This is the inner, sliding member of a spring strut that holds up a washer's lid, 20,000 a year. From the axis of a 5 mm cross pin that it carries, a 5 mm wall pin lies 70.9 mm below, and the lower seat of a compression spring 22 mm above; the spring is 15.6 mm outside and 11.4 mm inside, has closed end coils 4.2 mm high, and ends at an upper seat 210 mm above the cross pin, which comes up to 45 mm nearer as the strut shortens. The part slides in a channel 18 mm wide and 17.8 mm deep inside, carries 240 N along and 40 N across at the wall pin, must keep the slender spring from buckling, and must hold on to its bottom coil if the upper seat lets go.

One flat blank can be strut, spring seat and spring guide. I stamp it from 5 mm mild steel S235. The body is 16 mm wide, so it fits the channel's depth, and its shoulders carry the 15.6 mm spring.

Above the shoulders a 9 mm tongue runs up inside the spring. Its diagonal is 10.3 mm in an 11.4 mm bore, so it guides without jamming. It ends 160 mm above the cross pin, 5 mm short of the upper seat at full travel.

The pin holes are 5.5 mm, which leaves play after powder coating. A 2 mm hole is drilled through the tongue 5.25 mm above the shoulders, just over the closed coils. A spring pin pressed in there traps the bottom coil; the hole is masked from the coat to keep its fit. It leaves a section modulus of 40.5 mm³, so even the whole side moment of 40 N x 70.9 mm makes only 70 MPa there.

The part in OpenSCAD (millimetres):

```openscad
// Stay slider.

$fn = 96;
eps = 0.01;

RIM_W = 540;
TANK_H = 265;
TANK_T = 1.2;
FLOOR_W = 482;
DRAFT = 1.2;
LEG_H = 545;
HINGE_T = 1.2;
HINGE_BORE = 3.2;
HINGE_R = HINGE_BORE / 2 + HINGE_T;
LID_OPEN = 58;
LID_RISE = 7;
HAT_H = 10;
HAT_AT = 288;
LUG_PIN = 12;
PIN_HOLE = 5.5;
HEAD_PIN = [38, 205];
// the spring's guide
SLIDER_T = 5;
SLIDER_W = 16;
SHOULDER_Z = 22;
TONGUE_W = 9;
TONGUE_TOP = 160;
SPRING_WIRE = 2.1;
ANCHOR_D = 2;
ANCHOR_Z = SHOULDER_Z + 2.5 * SPRING_WIRE;
CLEVIS_PIN = 24;
CLEVIS_Z = 251;

// pivots as [y, z] in the stay's plane
HINGE = [RIM_W / 2, LEG_H + TANK_H + HINGE_R];
LUG_Z = HINGE_R + LID_RISE - HAT_H - LUG_PIN;  // head pin above the hinge, lid shut
FOOT_PIVOT = [
    FLOOR_W / 2 + CLEVIS_Z * sin(DRAFT) - (TANK_T + CLEVIS_PIN) * cos(DRAFT),
    LEG_H + CLEVIS_Z * cos(DRAFT) + (TANK_T + CLEVIS_PIN) * sin(DRAFT)
];
HEAD_PIVOT = HINGE + [
    -HAT_AT * cos(LID_OPEN) + LUG_Z * sin(LID_OPEN),
    HAT_AT * sin(LID_OPEN) + LUG_Z * cos(LID_OPEN)
];
REACH = HEAD_PIVOT - FOOT_PIVOT;
SLIDER_PINS = sqrt(REACH * REACH - pow(HEAD_PIN[0], 2)) - HEAD_PIN[1];

FOOT_R = 6;
SHOULDER_R = 1;
TONGUE_R = 3;

module slider_outline() {
    w = SLIDER_W / 2;
    tongue = TONGUE_W / 2;
    foot = -SLIDER_PINS - SLIDER_W / 2;

    // body, rounded at the foot
    hull() {
        for (x = [-1, 1])
            translate([x * (w - FOOT_R), foot + FOOT_R]) circle(FOOT_R);
        translate([-w, 0]) square([SLIDER_W, SHOULDER_Z]);
    }

    // tongue, rounded at the top
    hull() {
        for (x = [-1, 1])
            translate([x * (tongue - TONGUE_R), TONGUE_TOP - TONGUE_R]) circle(TONGUE_R);
        translate([-tongue, SHOULDER_Z - 1]) square([TONGUE_W, 1]);
    }

    // fillets between tongue and shoulders
    for (side = [0, 1])
        mirror([side, 0])
            difference() {
                translate([tongue - eps, SHOULDER_Z - eps])
                    square(SHOULDER_R + eps);
                translate([tongue + SHOULDER_R, SHOULDER_Z + SHOULDER_R])
                    circle(SHOULDER_R);
            }
}

module slider() {
    difference() {
        rotate([90, 0, 90])
            linear_extrude(SLIDER_T, center = true)
                difference() {
                    slider_outline();
                    for (z = [0, -SLIDER_PINS])
                        translate([0, z]) circle(PIN_HOLE / 2);
                }
        translate([0, 0, ANCHOR_Z])
            rotate([90, 0, 0])
                cylinder(h = SLIDER_W + 2 * eps, r = ANCHOR_D / 2, center = true);
    }
}

slider();
```
